A breaker handle's lever lengthens by sliding two outer strips along two inner arms. Two of these parts tie the strips together and run in the arms' slots.
- Strips: 2.5 mm thick, inner faces 15.4 mm apart. One has an 8.1 mm hole, the other a 5.1 mm hole.
- Arms: 15 mm over their outer faces, each 2.5 mm thick, with slots 8.3 mm wide. They must slide freely between the strips.
- Load: up to 846 N across the part, shared by both arms. At the ends of the travel it also meets the end of the slot.
- Room outside each strip: 4 mm.
- Hosed down; hands rub over the ends.
- Fitted from one side and never removed. 20,000 a year.

The strips must be held firmly together without pinching the arms, so the pin has a shoulder. Its 8 mm shank runs 17.9 mm, through the front strip and up to the inner face of the back one. That keeps the strips 15.4 mm apart and leaves 0.2 mm beside each arm.

A 5 mm tail goes through the back strip and is riveted over to 7.5 mm across and 1.4 mm high. It carries about 423 N, or 22 MPa, so its smaller size costs nothing.

In the slots the 8 mm shank has 0.3 mm of play and bears with 423 / (8 x 2.5) = 21 MPa.

Cold heading in 304 forms head, shank and tail without waste. The head is 11.5 mm across and 1.8 mm high. It is faced and chamfered, because hands pass over it.

The part in OpenSCAD (millimetres):

```openscad
// Guide pin.

$fn = 96;

SHEET = 2.5;
ARM_GAP = 10;
STRIP_Z = ARM_GAP / 2 + SHEET + 0.2;
PIN_HEAD_D = 11.5;
PIN_HEAD_H = 1.8;
PIN_CHAMFER = 0.3;
PIN_D = 8;
PIN_TAIL_D = 5;
PIN_SET_D = 7.5;
PIN_SET_H = 1.4;
PIN_L = SHEET + 2 * STRIP_Z;
PIN_TAIL_L = SHEET + PIN_SET_H * pow(PIN_SET_D / PIN_TAIL_D, 2);
riveted = true;

module pin() {
    tail_z = -PIN_L - (riveted ? SHEET : PIN_TAIL_L);
    end_z = riveted ? tail_z - PIN_SET_H : tail_z;

    rotate_extrude()
        polygon(concat(
            [
                [0, end_z],
                [0, PIN_HEAD_H],
                [PIN_HEAD_D / 2 - PIN_CHAMFER, PIN_HEAD_H],
                [PIN_HEAD_D / 2, PIN_HEAD_H - PIN_CHAMFER],
                [PIN_HEAD_D / 2, 0],
                [PIN_D / 2, 0],
                [PIN_D / 2, -PIN_L],
                [PIN_TAIL_D / 2, -PIN_L],
                [PIN_TAIL_D / 2, tail_z]
            ],
            riveted ? [
                [PIN_SET_D / 2, tail_z],
                [PIN_SET_D / 2, end_z]
            ] : []
        ));
}

pin();
```
